On a robot's deck stands a box of power converters whose floor and end walls are one piece. Its cover closes the rest. Datum: middle of the box's underside, on the deck; x across, y along, z up; mm.
- End walls: outsides at y ±90, 114 wide, tops at z 123.
- Low side lips: outsides at x ±57.5, 20 high, with M3 threads at y ±65, z 12.
- A radio receiver sits on top, centred at x -16, y 50, with M3 screws 60 apart along x.
- A panel socket with an M12 neck points up at x 36, y -15.
- Room: x ±65, and up to z 140.
- With the cover off, the converters must be open from above and from both sides.
- It bears only the receiver, a plug and a hand.
- Indoors, in view; 12 a year.

Since the end walls stay with the box, a plain U can close the top and both sides, and lifting it off opens all three. It is 1.52 mm 5052-H32, laser cut with two bends, 118 mm wide, 180 mm long and 124 mm high.

Its sides slide down over the lips with no gap planned, and its top clears the end walls by about 0.5 mm. The lower edges stop 1 mm above the deck, so the screws set the cover's height and not the deck, and their corners are rounded to 2 mm.

Four 3.4 mm holes low on the sides meet the lips' M3 threads, so the cover is screwed on from outside. On top, a 12.2 mm hole takes the socket, and two 4.2 mm holes take pressed-in M3 nuts, so the receiver can be changed without opening the box.

CAD program (build123d, mm):

```python
"""Box cover."""

from build123d import *

SHEET = 1.52
QUARTER = 6.35
CLEAR = {3: 3.4, 4: 4.5, 5: 5.5, 6: 6.6, 8: 9, QUARTER: 7}
CLINCH = {3: (4.2, 6.3, 1.5), 4: (5.4, 7.9, 2), 5: (6.4, 8.7, 2), 6: (8.7, 11, 4), 8: (10.5, 12.7, 5.5)}
SMALL_HOLE = 12.2
EAR = 10
BOX = (118, 180, 125)
COVER_SCREW_Y = 65
COVER_SCREW_Z = 12
BOX_SOCKET_TOP = (36, -15)
RECEIVER, RECEIVER_AT = (50, 30, 16), (-16, 50)  # on the cover


def pair(distance):
    return (-distance / 2, distance / 2)


def folded(outside, t, radius=None):
    """Section of bent sheet: the corners of its outside, counter-clockwise, and the inside radius."""
    radius, corners = radius or t, [Vector(c) for c in outside]
    inward = [Vector(a.Y - b.Y, b.X - a.X).normalized() for a, b in zip(corners, corners[1:])]
    inside = [c + (m + n) * (t / (1 + m.dot(n))) for c, m, n in zip(corners, inward[:1] + inward, inward + inward[-1:])]
    with BuildSketch() as section:
        Polygon(*corners, *inside[::-1], align=None)
        for a, b, m, n in zip(corners[1:], inside[1:], inward, inward[1:]):
            outer, inner = (a, b) if m.cross(n).Z > 0 else (b, a)
            fillet(section.vertices().sort_by_distance(outer)[0], radius + t)
            fillet(section.vertices().sort_by_distance(inner)[0], radius)
    return section.sketch


def ears(size):
    return [(x, 0) for x in pair(size[0] + EAR)]


def shifted(places, by):
    return [(x + by[0], y + by[1]) for x, y in places]


COVER_SCREWS = [(y, COVER_SCREW_Z) for y in pair(2 * COVER_SCREW_Y)]

w, l, h = BOX[0] / 2, BOX[1] / 2, BOX[2]
with BuildPart() as cover:
    extrude(Plane.XZ * folded([(w, 1), (w, h), (-w, h), (-w, 1)], SHEET), l, both=True)
    fillet(cover.edges().filter_by(Axis.X).group_by(Axis.Z)[0], 2)
    with BuildSketch(Plane.YZ):
        with Locations(COVER_SCREWS):
            Circle(CLEAR[3] / 2)
    extrude(amount=w, both=True, mode=Mode.SUBTRACT)
    with Locations(BOX_SOCKET_TOP):
        Hole(SMALL_HOLE / 2)
    with Locations(shifted(ears(RECEIVER), RECEIVER_AT)):
        Hole(CLINCH[3][0] / 2)

result = cover.part
```
